We need the contact by which a floor-cleaning robot takes current from its dock: 24 V, 0.6 A. Two go into each robot, so 100,000 a year.

Datum is the middle of the contact, on the outer face of its seat in the robot's plastic floor plate.
- The plate is 3 mm thick there.
- The contact must measure 19 × 15 mm over all, and its face must lie flush with a frame 0.3 mm proud of the seat.
- Two slots pass through the plate, each 19.4 × 1.2 mm, with centres 7.4 mm to either side along the 15 mm direction.
- A lead 1.2 mm thick is soldered on inside the robot.

The dock's springs can press with no more than about 1.5 N, since that is all the weight at the nose. Expect household dust, damp mopped floors and sliding at every docking.

The seat and frame leave 0.3 mm for the contact, so sheet of that thickness lies flush. I stamp it from brass C260, which bends well and solders, and plate it with nickel against tarnish and wear.

The slots suggest the fixing: the strip's two ends become legs that pass through the plate and are folded inward over it. The gap between face and folds is 3.0 mm, the plate's own thickness, so the contact is clamped without screw or glue. The legs keep the full width of 19 mm, so the blank is a plain rectangle.

The inside bend radius is 0.6 mm, twice the thickness, which this brass takes without cracking; 13.2 mm of the face's length stays flat. Each fold ends in a flat 1.6 mm long. The dock's push of 1.5 N goes straight into the seat, so the folds only keep the pad from dropping out. They also give the 1.2 mm lead a place to be soldered.

The model, in FreeCAD:

```python
"""Charging pad. The origin is at mid-thickness of its face, 0.15 outside the seat; +z points into the robot, and y runs along the 15 mm."""

import math
import FreeCAD as App
import Part
from FreeCAD import Vector

PLATE = 3  # thickness of the floor plate
PAD = (19, 15)
PAD_T = 0.3
PAD_BEND = 0.6
PAD_FOLD = 1.6
folded = True

half, rise = PAD[1] / 2 - PAD_T / 2, PLATE + PAD_T
middle = PAD_BEND + PAD_T / 2


def side(d):
    """The edges and the two ends of the line that runs d outside the middle of the sheet."""
    x, y, r = -PAD[0] / 2, half + d, middle + d
    if folded:
        leg = [(y, rise + d), (half - middle - PAD_FOLD, rise + d)]
    else:
        leg = [(y, rise + PAD_FOLD + middle * (math.pi / 2 - 1))]
    profile = [(-y, z) for y, z in leg[::-1]] + [(-y, -d), (y, -d)] + leg
    points = [Vector(x, y, z) for y, z in profile]

    edges = []
    start = points[0]
    for before, corner, after in zip(points, points[1:], points[2:]):
        u = (before - corner).normalize()
        v = (after - corner).normalize()
        a, b = corner + u * r, corner + v * r
        on_arc = corner + (u + v) * (r * (1 - math.sqrt(0.5)))
        edges.append(Part.LineSegment(start, a).toShape())
        edges.append(Part.Arc(a, on_arc, b).toShape())
        start = b
    edges.append(Part.LineSegment(start, points[-1]).toShape())
    return edges, points[0], points[-1]


outer, outer_start, outer_end = side(PAD_T / 2)
inner, inner_start, inner_end = side(-PAD_T / 2)
first_end = Part.LineSegment(inner_start, outer_start).toShape()
last_end = Part.LineSegment(outer_end, inner_end).toShape()
outline = Part.Wire(outer + [last_end] + inner[::-1] + [first_end])
contact = Part.Face(outline).extrude(Vector(PAD[0], 0, 0))

result = contact
Part.show(result)
```
